- A plate inside a grapple's frame through which the cylinder closes one shell and a link keeps it in step with the other.
- Datum: the shell's pivot axis, x outward, y up, with the shell open.
- Three pins, each 24.94 mm in diameter: pivot at 0, 0; cylinder at x −14.0, y 56.3; link at x −11.8, y −63.9. None turns in this plate.
- Room across: at most 11 mm, between the parts on either side.
- Shell tube: 51 mm in diameter at x 62, y 14.
- Shell skin: radii 99 and 103 mm about x 113, y −46; its upper end rests on the tube.
- Load: 26 kN at the cylinder's pin and 33.5 kN at the link's, both in the plate's plane and reversing; their lines turn by 60 to 75° in the plate as the shell closes.
- Dirt, shocks.
- 200 a year.

Both forces act in the plane of the plate, on opposite sides of the pivot, so a single flat lever can carry both. It is laser-cut from 10 mm S355. The three pin holes are reamed to 25 mm after welding, in line with the shell's other plates, so that the pins pass freely.

Each outer eye has a 24 mm radius. At the link, the worse one, the hole sees 33,500 / (25 × 10) = 134 MPa, and the 11.5 mm of steel on each side sees 146 MPa. The plate runs straight from eye to eye behind the pivot, so no narrow neck forms there.

The torque has to reach the shell. A ring of 43 mm radius, slit where the skin enters, surrounds the tube and is welded to it, and a horn reaches about 18 mm over the skin's upper end and is welded there too. The second seam lies away from the tube, so the tube's weld does not take the whole torque alone.

The model, in build123d:

```python
"""Double lever."""

from math import acos, asin, atan2, cos, degrees, dist, hypot, radians, sin
from build123d import *

def polar(radius, angle, centre=(0, 0)):
    return (centre[0] + radius * cos(radians(angle)), centre[1] + radius * sin(radians(angle)))


PIVOT_Z = 284
PIN_HOLE = 25
WELD_PLAY = 0.3
ROLL_CENTRE, ROLL_R, SKIN_T = (113, -46), 99, 4
INNER_FACE = ROLL_CENTRE[0] + ROLL_R
LIP_H = 102
LIP_UP = 15
LIP_BOTTOM = LIP_UP - PIVOT_Z
LIP_TOP = LIP_BOTTOM + LIP_H
TUBE_CENTRE, TUBE_D = (62, 14), 51
TUBE_WALL = 5
LEVER_RING = 43
RELIEF_ANGLE = 6
TUBE_REACH = dist(ROLL_CENTRE, TUBE_CENTRE)
ROLL_ANGLE = degrees(atan2(TUBE_CENTRE[1] - ROLL_CENTRE[1], TUBE_CENTRE[0] - ROLL_CENTRE[0]) - acos((ROLL_R**2 + TUBE_REACH**2 - TUBE_D**2 / 4) / (2 * ROLL_R * TUBE_REACH)))
LEVER_T = 10
LEVER_NOSE_R = 24
LEVER_HEEL = (112, 64, 0)
HIGH_ARCH = (22, 28, 44)
HORN_ANGLE, HORN_TIP = 110, 5  # a lever's horn lies on the skin, and is welded to it
HORN = (*polar(ROLL_R + SKIN_T + HORN_TIP, HORN_ANGLE, ROLL_CENTRE), 0)
SHORT_EYE = polar(58, 104)
LOWER_EYE = polar(65, 259.5)


def outline(circles):
    """The face inside a band laid anticlockwise round circles (x, y, r): r = 0 is a corner, r < 0 a hollow."""
    runs = []
    for (x0, y0, r0), (x1, y1, r1) in zip(circles, circles[1:] + circles[:1]):
        heading = degrees(atan2(y1 - y0, x1 - x0) - asin((r1 - r0) / hypot(x1 - x0, y1 - y0)))
        runs.append((polar(r0, heading - 90, (x0, y0)), polar(r1, heading - 90, (x1, y1)), polar(1, heading)))
    with BuildSketch() as sketch:
        with BuildLine():
            for (start, end, heading), (following, _, _) in zip(runs, runs[1:] + runs[:1]):
                Line(start, end)
                if dist(end, following) > 1e-6:
                    TangentArc(end, following, tangent=heading)
        make_face()
    return sketch.sketch


def skin_section(thickness, angle=ROLL_ANGLE):
    """The skin seen from the side: straight from the lip, then rolled over to the tube."""
    with BuildSketch() as sketch:
        with BuildLine():
            for radius in (ROLL_R, ROLL_R + thickness):
                Line((ROLL_CENTRE[0] + radius, LIP_TOP), polar(radius, 0, ROLL_CENTRE))
                CenterArc(ROLL_CENTRE, radius, 0, angle)
            Line((INNER_FACE, LIP_TOP), (INNER_FACE + thickness, LIP_TOP))
            Line(polar(ROLL_R, angle, ROLL_CENTRE), polar(ROLL_R + thickness, angle, ROLL_CENTRE))
        make_face()
    return sketch.sketch


def saddle_plate(circles, eyes, thickness, horn=ROLL_ANGLE):
    """A plate that sits on the shell's tube and under its skin, reamed for the main pin and at its eyes; a horn reaches over the skin's edge."""
    with BuildPart() as part:
        with BuildSketch():
            add(outline(circles))
            add([skin_section(ROLL_R, horn), skin_section(SKIN_T + WELD_PLAY)], mode=Mode.SUBTRACT)
            with Locations(TUBE_CENTRE):
                Circle((TUBE_D + WELD_PLAY) / 2, mode=Mode.SUBTRACT)
            relief = ((ROLL_R + SKIN_T / 2, horn - RELIEF_ANGLE), (ROLL_R + SKIN_T / 2, ROLL_ANGLE), (ROLL_R - TUBE_WALL, ROLL_ANGLE))
            Polygon(TUBE_CENTRE, *[polar(*corner, ROLL_CENTRE) for corner in relief], align=None, mode=Mode.SUBTRACT)
        extrude(amount=thickness)
        with Locations((0, 0), *eyes):
            Hole(PIN_HOLE / 2)
    return part.part


def lever(eyes, noses, *arch):
    return saddle_plate([*[(*at, LEVER_NOSE_R) for at in noses], (*TUBE_CENTRE, LEVER_RING), LEVER_HEEL, HORN, *arch], eyes, LEVER_T, HORN_ANGLE)


result = lever([SHORT_EYE, LOWER_EYE], [SHORT_EYE, LOWER_EYE], HIGH_ARCH)
```
